- Bottom and back of an indoor switch box, 1,067 mm wide, 320 deep, 533 high, hung by its back. Zero: lower left front corner; x right, y back, z up.
- Front open above z 25.
- End walls, flanged 26 mm inward all round: 5.5 mm screws at x 14, 1,053; bottom y 18, 112, 206, 300; back z 100, 430.
- Top panel, underside z 531: screws x 356, 711; M8 earth bolts x 880, 940; y 305.
- Hangers, taking 930 N: M8, x 389, 722; z 60, 250, 440.
- Mounting pan: screws x 140, 235, 330, 500, 670; z 14, 477.
- Three 600 A phases pass the back in shrouds 71 × 45 at x/z 85/203, 155/238, 85/273; screws 78/238, 165/190, 165/286.
- Earth bar: M8, 272/145, 298/145.
- Shaft bush, Ø26, 299/503, positioned by the shaft; bracket screws 263/503, 335/503.
- Mullion: front screw 303/14.
- At most 16 kg; 1,500 a year.

The back carries the whole unit, yet this part may weigh only 16 kg. I use 2 mm DC01 steel, laser-cut, bent and powder coated, with the earth points masked. Its 0.94 m² weighs 14.7 kg; 3 mm sheet would weigh 22 kg.

Bottom and back are one sheet, so no seam lies between the floor and the hangers. A 25 mm lip stiffens the front edge and takes the mullion's screw. At the top, a 26 mm flange lies under the top panel for its screws and earth bolts. It stops 30 mm from each end, which leaves 4 mm to the end walls' flanges.

All three phases share one opening. Steel closed round a single phase would carry its alternating flux and heat up; round all three, the fields largely cancel.

The shaft bush gets a 28 mm hole, 2 mm larger than itself, so it can find the shaft's line before its bracket is screwed down.

CAD program (CadQuery, mm):

```python
"""Body."""

import cadquery as cq

LENGTH, DEPTH, HEIGHT = 1067, 320, 533
WALL, HEAVY = 2, 4                              # steel of panels and loaded brackets
FLANGE, CORNER = 26, 7                          # screwed flanges, and the gap at their corners
LIP = 25                                        # lower edge of the front opening
END_SCREW_Y, END_SCREW_PITCH = 18, 94
MIDDLE = 238                                    # level of the door's centre and the middle pole
PILOT = 4.4
CLEAR = 6
M8_CLEAR = 9
SHAFT_X = 299
SHAFT_Z = 503
BUSH_D = 26
PAN_Z = (25, 468)
PLUG_X, PLUG_STAGGER, EARTH_X = 85, 70, 285
PLUG_PITCH, EARTH_PITCH = 35, 30
HANGER_X = 367
HANGER_Z = (40, 460)

# The walls that carry holes: places are (x, y) on the bottom and top, (x, z) on the front and back
BOTTOM = cq.Plane.named("XY")
TOP = cq.Plane.named("XY", origin=(0, 0, HEIGHT))
FRONT = cq.Plane.named("XZ")
BACK = cq.Plane.named("XZ", origin=(0, DEPTH, 0))

INSIDE = DEPTH - WALL
ENDS = (14, LENGTH - 14)
EARTH_Z = MIDDLE - PLUG_PITCH - EARTH_PITCH
BOTTOM_SCREWS = [(x, END_SCREW_Y + END_SCREW_PITCH * i) for x in ENDS for i in range(4)]
BACK_SCREWS = [(x, z) for x in ENDS for z in (100, 430)]
SEAM_SCREWS = [(LENGTH * i / 3, DEPTH - 15) for i in (1, 2)]
BONDING_BOLTS = [(x, DEPTH - 15) for x in (880, 940)]                     # carry the earth from body to top
MULLION_SCREW = (303, 14)
SHELF_SCREW_X = (140, 235, 330)
PAN_SCREWS = [(x, z) for x in (*SHELF_SCREW_X, 500, 670) for z in (PAN_Z[0] - 11, PAN_Z[1] + 9)]
BUSH_SCREWS = [(SHAFT_X + x, SHAFT_Z) for x in (-36, 36)]
JAW_BASE_SCREWS = [(PLUG_X - 7, MIDDLE), (PLUG_X + 80, MIDDLE + 48), (PLUG_X + 80, MIDDLE - 48)]
EARTH_BOLTS = [(EARTH_X + x, EARTH_Z - 28) for x in (-13, 13)]
HANGER_BOLTS = [
    (x - HEAVY / 2 + 24, z)
    for x in (HANGER_X, LENGTH - HANGER_X)
    for z in (HANGER_Z[0] + 20, sum(HANGER_Z) / 2, HANGER_Z[1] - 20)
]


def holes(plane, d, places, depth=16):
    """Cutters for round holes through the wall at that plane."""
    return cq.Workplane(plane).pushPoints(places).circle(d / 2).extrude(depth, both=True)


# Front lip, bottom and back
body = (
    cq.Workplane("YZ")
    .polyline([
        (0, LIP), (0, 0), (DEPTH, 0), (DEPTH, HEIGHT - CORNER),
        (INSIDE, HEIGHT - CORNER), (INSIDE, WALL), (WALL, WALL), (WALL, LIP),
    ])
    .close()
    .extrude(LENGTH)
    .edges("|X").edges(">>Z[1]").fillet(WALL)
    .edges("|X").edges("<Z").fillet(2 * WALL)
)

# Top flange, short of the ends
flange = (
    cq.Workplane("YZ", origin=(FLANGE + 4, 0, 0))
    .polyline([
        (DEPTH, LIP), (DEPTH, HEIGHT - WALL), (DEPTH - FLANGE, HEIGHT - WALL),
        (DEPTH - FLANGE, HEIGHT - 2 * WALL), (INSIDE, HEIGHT - 2 * WALL), (INSIDE, LIP),
    ])
    .close()
    .extrude(LENGTH - 2 * (FLANGE + 4))
    .edges("|X").edges(">>Z[-2]").edges(">Y").fillet(WALL)
    .edges("|X").edges(">Z").edges(">Y").fillet(2 * WALL)
)
body = body.union(flange)

# One opening for all three jaws, so that no steel rings a single phase
outer_jaws = (
    cq.Workplane(BACK)
    .pushPoints([(PLUG_X, MIDDLE - PLUG_PITCH), (PLUG_X, MIDDLE + PLUG_PITCH)])
    .rect(72, 46)
    .extrude(WALL)
)
middle_jaw = (
    cq.Workplane(BACK)
    .moveTo(PLUG_X + 23, MIDDLE - 35)
    .rect(PLUG_STAGGER + 13, 70, centered=False)
    .extrude(WALL)
)
body = body.cut(outer_jaws).cut(middle_jaw)

body = (
    body
    .cut(holes(BOTTOM, CLEAR, BOTTOM_SCREWS))
    .cut(holes(BACK, CLEAR, BACK_SCREWS + PAN_SCREWS))
    .cut(holes(FRONT, CLEAR, [MULLION_SCREW]))
    .cut(holes(TOP, PILOT, SEAM_SCREWS))
    .cut(holes(BACK, PILOT, BUSH_SCREWS + JAW_BASE_SCREWS))
    .cut(holes(TOP, M8_CLEAR, BONDING_BOLTS))
    .cut(holes(BACK, M8_CLEAR, EARTH_BOLTS + HANGER_BOLTS))
    .cut(holes(BACK, BUSH_D + 2, [(SHAFT_X, SHAFT_Z)]))     # this bush finds the shaft's line before its bracket is screwed down
)

result = body
```
